We need 10,000 of these a year: the fixed ring of a ball bearing that can swivel in its housing. Inside it run eight 25.4 mm balls on a 110 mm pitch circle, in a cage 123 mm across, and 68 kN may press on them at standstill. Outside is a spherical seat of 150 mm diameter, centred in the ball plane; the ring enters it edgewise through slots 50 mm wide.

From the ball plane, the seat's grease groove is centred 13 mm to the front and is 5 mm wide. A 4 x 8 mm spring pin sits 12 mm to the back and must reach 76 mm from the axis, to catch in a slot. On both sides a rubber seal with a 133.8 mm rim sits between 16 and 19 mm, and a spinning disc of 131.2 mm diameter lies from 20 to 21 mm.

Rolling contact at this load calls for bearing steel, hardened through and ground. The ring is turned from a forged blank, and its holes are drilled while it is soft.

The sphere is 0.03 mm smaller than the seat, so it can swivel. At 42 mm wide the ring passes the 50 mm slots with 4 mm to spare on each side. The raceway radius is 13.2 mm, 0.52 of the ball, and 7.3 mm of steel remains behind it. The shoulders are 126 mm across, which clears the cage by 1.5 mm all round.

The raceway ends about 10 mm from the ball plane, so a 3 mm grease hole at 13 mm misses both it and the seal groove. The pin's hole stops 68 mm from the axis, short of the inside. Each seal groove is 133 mm across behind a 131.8 mm land, with a 30 degree lead-in to squeeze the rubber over it.

The model, in build123d:

```python
"""Outer ring."""

from math import radians, tan
from build123d import *

SPHERE_R = 75  # the seat takes any UC314 insert
GREASE_Y = 13
BALL_D = 25.4
PITCH_R = 55
RACE_R, PLAY, SEAT_PLAY = 13.2, 0.04, 0.03  # groove radius, radial play and play in the seat
CHAMFER = 1
OUTER_HALF, SHOULDER_R, FEED_HOLE = 21, 63, 3
SEAL_Z0, SEAL_Z1, GROOVE_R, LAND_R, ROOT_R = 16, 19, 66.5, 65.9, 0.5
LEAD_IN, LEAD_ANGLE = 1.4, 30  # takes the seal's rim over the land
PIN_D = 4
PIN_L = 8
PIN_Z = -12
PIN_FLOOR = 68
PIN_ANGLE = 6
OUTER_RACE = PITCH_R + BALL_D / 2 + PLAY / 4 - RACE_R
RING_R = SPHERE_R - SEAT_PLAY / 2
LEAD_R = LAND_R + LEAD_IN * tan(radians(LEAD_ANGLE))
ABOVE = (Align.CENTER, Align.CENTER, Align.MIN)


def radial(angle, radius, z):
    """A place on a ring, with its z pointing away from the ring's axis."""
    return Rot(0, 0, angle) * Pos(radius, 0, z) * Rot(0, 90, 0)


with BuildPart() as ring:
    with BuildSketch(Plane.XZ) as section:
        Circle(RING_R)
        with Locations((SHOULDER_R, 0)):
            Rectangle(RING_R, 2 * OUTER_HALF, align=(Align.MIN, Align.CENTER), mode=Mode.INTERSECT)
        chamfer(section.vertices().filter_by_position(Axis.X, LEAD_R, RING_R - CHAMFER), CHAMFER)
        with Locations((OUTER_RACE, 0)):
            Circle(RACE_R, mode=Mode.SUBTRACT)
        for side in (1, -1):  # seal grooves
            steps = ((0, SEAL_Z0), (GROOVE_R, SEAL_Z0), (GROOVE_R, SEAL_Z1), (LAND_R, SEAL_Z1), (LAND_R, OUTER_HALF - LEAD_IN), (LEAD_R, OUTER_HALF), (0, OUTER_HALF))
            Polygon(*[(r, side * z) for r, z in steps][::side], align=None, mode=Mode.SUBTRACT)
        fillet(section.vertices().filter_by_position(Axis.X, GROOVE_R, GROOVE_R), ROOT_R)
    revolve(axis=Axis.Z)
    with Locations(radial(90, PITCH_R, GREASE_Y)):
        Cylinder(FEED_HOLE / 2, RING_R, align=ABOVE, mode=Mode.SUBTRACT)
    with Locations(radial(PIN_ANGLE, PIN_FLOOR, PIN_Z)):
        Cylinder(PIN_D / 2, PIN_L, align=ABOVE, mode=Mode.SUBTRACT)

result = ring.part
```
